A toy robot's lithium pouch cell sits between two circuit boards, and needs a case that keeps solder points and screw heads off it. Datum: middle of the shelf it stands on; x across, y to the rear, z up.

- Cell: at most 33 (x) x 8.3 (y) x 20.5 (z). It swells by 0.8 in thickness. A foam pad 2 thick on its top edge steadies it. It goes in from below.
- Its lead leaves upward at x = 11, with a plug of 6.5 x 3.1.
- Two screw heads, 4.2 across, stand at x = ±7.5, z = 19.1 and reach forward to y = 5.6.
- Clipped leads reach y = -6.0 in front and 6.4 behind, above z = 8.
- Shelf ribs support it from |x| = 11.5 to 20. Room: |x| under 18, z under 24.
- Notched ribs at |x| = 15.3 to 16.4 hold it fore and aft: at y = -6.0 in front, from z = 7.1 to 16.1, and at y = 6.0 behind, over its whole height. Those behind also reach over its roof, at z = 22.7.

Indoor use, 100,000 a year.

The room is what the grown cell needs: 8.3 + 0.8 = 9.1, so 9.2 deep, by 33 wide and 21.4 high. That height squeezes the pad between cell and roof.

At this volume it is an ABS moulding. It is a plain cup, open at the foot, and widens 0.6° per side toward the mouth so that it leaves the core. The wall is 1.1: stiff enough to stop a clipped lead, and thin enough to pass between those in front and behind. The roof's top, at 22.5, just passes under the rear ribs. At the foot the draft brings the back out to y = 4.6 + 1.1 + 0.24 = 5.94, which clears those ribs by 0.06. A wall of 1.2 would stand 0.04 into them.

The two screw heads would touch the back wall, whose outer face lies at 5.7 or more. I cut notches 4.8 wide right through it, from z = 16.7 up through the roof's edge, so they need no slide. The heads still end 1 mm short of the cell's room. A window of 8.4 x 5 in the roof passes the plug.

The part in build123d (millimetres):

```python
"""Cell sleeve."""

import math
from functools import cache
from build123d import *

RIB_DRAFT = 0.6
TALL = 30  # past the sleeve's roof
MAIN_SCREWS = tuple((s * x, z) for x, z in ((16.3, 138.4), (7.5, 107.5)) for s in (-1, 1))
CELL_ROOM = (33, 21.4, 9.2)
SLEEVE_WALL = 1.1  # with the draft, the foot still clears the rear ribs
SLEEVE_FOOT = 88.4
CELL_LEAD_X = 11
SLEEVE_NOTCH = (4.8, 2.2)  # width and depth, for a screw's head
SLEEVE_H = CELL_ROOM[1] + SLEEVE_WALL
CUT = Mode.SUBTRACT


def slope(angle):
    return math.tan(math.radians(angle))


def span(x0, y0, x1, y1):
    return (x0, y0), (x1, y0), (x1, y1), (x0, y1)


def around(at, width, height):
    return span(at[0] - width / 2, at[1] - height / 2, at[0] + width / 2, at[1] + height / 2)


def outline(corners, radius=0, grow=0, z=0):
    """A closed outline through corners (x, y) or (x, y, radius), moved outward by grow."""
    if sum(a[0] * b[1] - a[1] * b[0] for a, b in zip(corners, (*corners[1:], corners[0]))) < 0:
        corners = corners[::-1]
    points, bends, edges = [Vector(c[0], c[1], z) for c in corners], [], []
    for k, (corner, p) in enumerate(zip(corners, points)):
        a, b = (p - points[k - 1]).normalized(), (points[(k + 1) % len(points)] - p).normalized()
        turn, out = math.atan2(a.cross(b).Z, a.dot(b)) / 2, Vector(a.Y + b.Y, -a.X - b.X).normalized()
        r, way = corner[2] if len(corner) > 2 else radius, math.copysign(1, turn)
        r, p = r and max(r + grow * way, 0.1), p + out * (grow / math.cos(turn))
        bends.append((p - a * (r * math.tan(abs(turn))), p - out * (way * r * (1 / math.cos(turn) - 1)), p + b * (r * math.tan(abs(turn)))))
    for (start, middle, end), following in zip(bends, bends[1:] + bends[:1]):
        if (end - start).length > 1e-6:
            edges.append(Edge.make_three_point_arc(start, middle, end))
        edges.append(Edge.make_line(end, following[0]))
    return Wire(edges)


def prism(corners, z0, z1, radius=0, draft=0, grow=0):
    """The outline extruded from z0 to z1; a positive draft narrows it on the way."""
    start = outline(corners, radius, grow, z0)
    if not draft:
        return Solid.extrude(Face(start), (0, 0, z1 - z0))
    return Solid.make_loft([start, outline(corners, radius, grow - slope(draft) * abs(z1 - z0), z1)], ruled=True)


def sleeve_room(grow=0):
    return prism(around((0, 0), CELL_ROOM[0], CELL_ROOM[2]), CELL_ROOM[1] + grow, 0, 1, -RIB_DRAFT, grow)


def sleeve_notches():
    """The heads of the main board's lower screws stand in the sleeve's back, 1 short of the cell's room"""
    y = (CELL_ROOM[2] + SLEEVE_WALL) / 2
    return [prism(around((x, y), *SLEEVE_NOTCH), z - SLEEVE_FOOT - SLEEVE_NOTCH[0] / 2, TALL, 0.3, -1) for x, z in MAIN_SCREWS[2:]]


@cache
def make_cell_sleeve():
    """A hard case between the pouch and both boards; the cell's plug passes through its roof"""
    with BuildPart() as sleeve:
        add(sleeve_room(SLEEVE_WALL))
        add([sleeve_room(), prism(around((CELL_LEAD_X, 0), 8.4, 5), 0, SLEEVE_H, 0.5), *sleeve_notches()], mode=CUT)
    return sleeve.part


result = make_cell_sleeve()
```
